Sheets of foil or glass, 320 × 120 mm, lie on this plate at up to 150 °C while a die coats them; it must hold them flat by suction of 0.8 bar. From the plate's centre, the coat runs from x −99 to 201. Underneath, an aluminium heater plate of 404 × 182 × 7.5 mm is drawn up by ten M3 screws at x 0, ±90, ±180 and y ±86, with 500 N each. Suction enters through it at (0, −30). A shallow throttle groove in its face, 18 mm long at (−97.5, −7.5), can join a second zone whose holes stay open. A 1.5 × 1.5 mm silicone ring, 374 × 148 inside, seals the two plates. The plate stands over a deck opening of 424 × 202 mm, and a silicone seal must close the slit round it. Ink and solvent reach the top. Sixty a year.

Stainless steel stands solvent and scraping; the aluminium below spreads the heat. The plate is milled from both sides, and the top is then ground flat.

It is 422 × 200 × 22 mm. A pocket 14 mm deep takes the heater plate with 1 mm round it, and leaves an 8 mm top. The M3 holes end 1.25 mm below the surface, so nothing breaks through.

Suction acts through 250 holes of 1 mm on a 15 mm grid. Grooves 6 mm wide and 2 deep join them in two separate sets. The 152 holes from x −90 to 180, y ±52.5, lie under the sheet and connect to the inlet. The outer 98 connect only through the throttle, so the sheet need not cover them.

The last holes stand at x 180, 21 mm short of the coat's end at 201, and with holes alone a foil can lift against the die there. So from each of the eight holes at x 180, y −52.5 to 52.5, a groove in the top, 0.5 mm wide and 0.3 deep after grinding, leads the suction out to x 205. The sheet, laid from x −109 to 211, covers these grooves with 6 mm to spare.

The silicone ring lies in a groove 1.2 mm deep, 0.3 less than its height, and is squeezed as the plates meet. A rebate round the lower edge, 2.5 × 1.8 mm, takes the deck seal.

The model, in CadQuery:

```python
"""Vacuum plate."""

import cadquery as cq

PITCH = {2: 0.4, 3: 0.5, 4: 0.7, 5: 0.8, 6: 1.0, 8: 1.25, 10: 1.5}
DRILL_POINT = 0.18  # height of a 140 degree point, in diameters


def grid(us, vs):
    return [(u, v) for u in us for v in vs]


def spaced(count, pitch, centre=0):
    return [centre + pitch * (k - (count - 1) / 2) for k in range(count)]


def pair(half, centre=0):
    return [centre - half, centre + half]


PLATE_L, PLATE_W, PLATE_T = 422, 200, 22
HOLES_X, HOLES_Y, VACUUM_BORE = spaced(25, 15), spaced(10, 15), 1
SKIRT = 8
POCKET_H = 14
SEAL_W = 2.5
SEAL_REBATE = (2.5, 1.8)
GROOVE_W, GROOVE_DEPTH = 6, 2
FILM_COLUMNS, FILM_ROWS, OUTER_COLUMNS = HOLES_X[6:], HOLES_Y[1:-1], HOLES_X[:6]
END_GROOVE = (25, 0.5, 0.3)  # in the top: length, width, and depth after grinding
GASKET = (374, 148)
GASKET_GROOVE = 1.2
PLATE_SCREWS = grid(spaced(5, 90), pair(86))
VACUUM_PORT = (0, -30)


def level(z):
    return cq.Workplane("XY", origin=(0, 0, z))


def block(width, height, radius, z0, z1):
    return level(z0).rect(width, height).extrude(z1 - z0).edges("|Z").fillet(radius)


def tapped_hole(size, depth):
    pitch = PITCH[size]
    drilled = size - pitch
    drill_depth = depth + 2 * pitch
    return (
        cq.Workplane("XZ")
        .polyline([
            (0, 0),
            (size / 2, 0),
            (size / 2, depth),
            (drilled / 2, depth),
            (drilled / 2, drill_depth),
            (0, drill_depth + drilled * DRILL_POINT),
        ])
        .close()
        .revolve(360, (0, 0), (0, 1))
        .val()
    )


def vacuum_grooves():
    sketch = cq.Sketch()
    for columns, rows in ((FILM_COLUMNS, FILM_ROWS), (OUTER_COLUMNS, FILM_ROWS), (HOLES_X, pair(HOLES_Y[-1]))):
        middle = (columns[0] + columns[-1]) / 2
        sketch = sketch.push(grid([middle], rows)).slot(columns[-1] - columns[0], GROOVE_W)
    for x, rows in ((VACUUM_PORT[0], FILM_ROWS), (HOLES_X[0], HOLES_Y)):
        sketch = sketch.push([(x, 0)]).slot(rows[-1] - rows[0], GROOVE_W, angle=90)
    return sketch.reset().clean()


def seal_band():
    height = SEAL_REBATE[1]
    outer = block(PLATE_L + 2 * SEAL_W, PLATE_W + 2 * SEAL_W, 4, 0, height)
    return outer.cut(block(PLATE_L - 2 * SEAL_REBATE[0], PLATE_W - 2 * SEAL_REBATE[0], 3, 0, height))


def gasket_band(width):
    z0, z1 = POCKET_H, POCKET_H + GASKET_GROOVE
    outer = block(GASKET[0] + 2 * width, GASKET[1] + 2 * width, 4 + width, z0, z1)
    return outer.cut(block(*GASKET, 4, z0, z1))


def make_vacuum_plate():
    plate = (
        block(PLATE_L, PLATE_W, 1.5, 0, PLATE_T)
        .cut(block(PLATE_L - 2 * SKIRT, PLATE_W - 2 * SKIRT, 9, 0, POCKET_H))
        .cut(seal_band())
    )
    # vacuum grooves
    plate = plate.copyWorkplane(level(POCKET_H)).placeSketch(vacuum_grooves()).cutBlind(GROOVE_DEPTH)
    plate = plate.cut(gasket_band(GROOVE_W))

    screw_hole = tapped_hole(3, 5.3)
    plate = plate.cut(
        level(POCKET_H).pushPoints(PLATE_SCREWS).eachpoint(lambda place: screw_hole.moved(place), True)
    )
    plate = plate.copyWorkplane(level(PLATE_T)).pushPoints(grid(HOLES_X, HOLES_Y)).hole(VACUUM_BORE)

    # they lead the suction from the last holes past the coat's end
    length, width, depth = END_GROOVE
    return (
        plate.copyWorkplane(level(PLATE_T))
        .pushPoints(grid([FILM_COLUMNS[-1] + length / 2], FILM_ROWS))
        .slot2D(length, width)
        .cutBlind(-depth)
    )


result = make_vacuum_plate()
```
